- Closes the top of a wall-hung electrical cabinet; a second one closes the bottom.
- The cabinet's shell is folded from 1.9 mm steel, 780 wide and 265 deep outside, with outside corner radii of 4.75. Its ends are cut square and open. Its front is open too, but for a 32 mm lip at each side.
- The door sits flush with the shell's front, and its rim reaches 20 mm in. Its upper and lower edges stop 3 mm short of the shell's ends, and a foam strip 4.2 thick on the door's rim must seal against this part.
- Cables enter through the back, not here.
- Load: someone leaning a hand on it, 200 N.
- Indoors, dusty, within reach of passers-by. 40 a year.

The foam strip needs a smooth face right up to the cabinet's front, so I lay a flat sheet over the shell's end rather than setting a flanged one inside it. The strip is then squeezed from 4.2 to 3 mm along its whole length.

The outline follows the shell, 780 x 265 with 4.75 mm corners, so the weld runs round the outside and nothing juts out to catch a sleeve. I use the shell's own 1.9 mm DC01, which welds to it without burning through one side first. 
Alone, the sheet is too weak at the front, where nothing holds it up between the shell's lips. A 200 N hand on that edge would bend it like a shelf from the back wall. Over a width of twice its depth that would make 200 x 265 / (530 x 1.9² / 6) = 166 MPa, and soft DC01 may yield at 140. The edge would also sag some 20 mm, with the door only 3 mm away. So I weld a 30 x 5 mm steel flat on edge to its inner face, 30 mm behind the front and clear of the door's rim. The flat is 775 mm long, to drop between the shell's sides, and its ends are welded to them. With the hand at the very edge the flat carries 226 N over 776 mm: 226 x 776 / 4 / (5 x 30² / 6) = 58 MPa, and it sags about 1 mm. The sheet still stands out 30 mm in front of the flat. Even if only the 80 mm under a palm bends there, that makes 200 x 30 / (80 x 1.9² / 6) = 125 MPa, below the 140. The edge dips 200 x 30² x (30 / 80 + 235 / 235) / (3 x 210000 x 1.9³ / 12) = 0.7 mm further than the flat, so under 2 mm in all, and stays off the door. Behind the flat the sheet is held at both sides, 235 mm apart, and a hand in the middle makes 200 x 235 / 4 / (235 x 1.9² / 6) = 83 MPa.

The sheet is laser cut and needs no folding. The edges stay open to the hand, so both faces get a 0.4 mm chamfer all round before painting. The flat is welded on in short stitches, which keep the sheet straight for the foam strip.

The model, in FreeCAD:

```python
"""Erector cabinet end."""

import FreeCAD as App
import Part
from FreeCAD import Vector

SHEET = 1.9
EDGE_BREAK = 0.4  # cut edges that lie open to the hand are ground to this chamfer; small pieces are tumbled
ERECTOR_BOX = (780, 940, 265)
FLAT_L, FLAT_T, FLAT_H, FLAT_INSET = 775, 5, 30, 30  # stiffens the front edge; it drops between the shell's sides, behind the door's rim

blank = Part.makeBox(ERECTOR_BOX[0], ERECTOR_BOX[2], SHEET, Vector(-ERECTOR_BOX[0] / 2, -ERECTOR_BOX[2] / 2, 0))
blank = blank.makeFillet(4.75, [e for e in blank.Edges if abs(e.Length - SHEET) < 0.01])

# the outlines of both sides
rims = [e for e in blank.Edges if abs(e.Vertexes[0].Z - e.Vertexes[-1].Z) < 0.01]
part = blank.makeChamfer(EDGE_BREAK, rims)

flat = Part.makeBox(FLAT_L, FLAT_T, FLAT_H, Vector(-FLAT_L / 2, ERECTOR_BOX[2] / 2 - FLAT_INSET - FLAT_T, -FLAT_H))
part = part.fuse(flat).removeSplitter()  # welded to the inner face; the cabinet's front is at +y

result = part
Part.show(result)
```
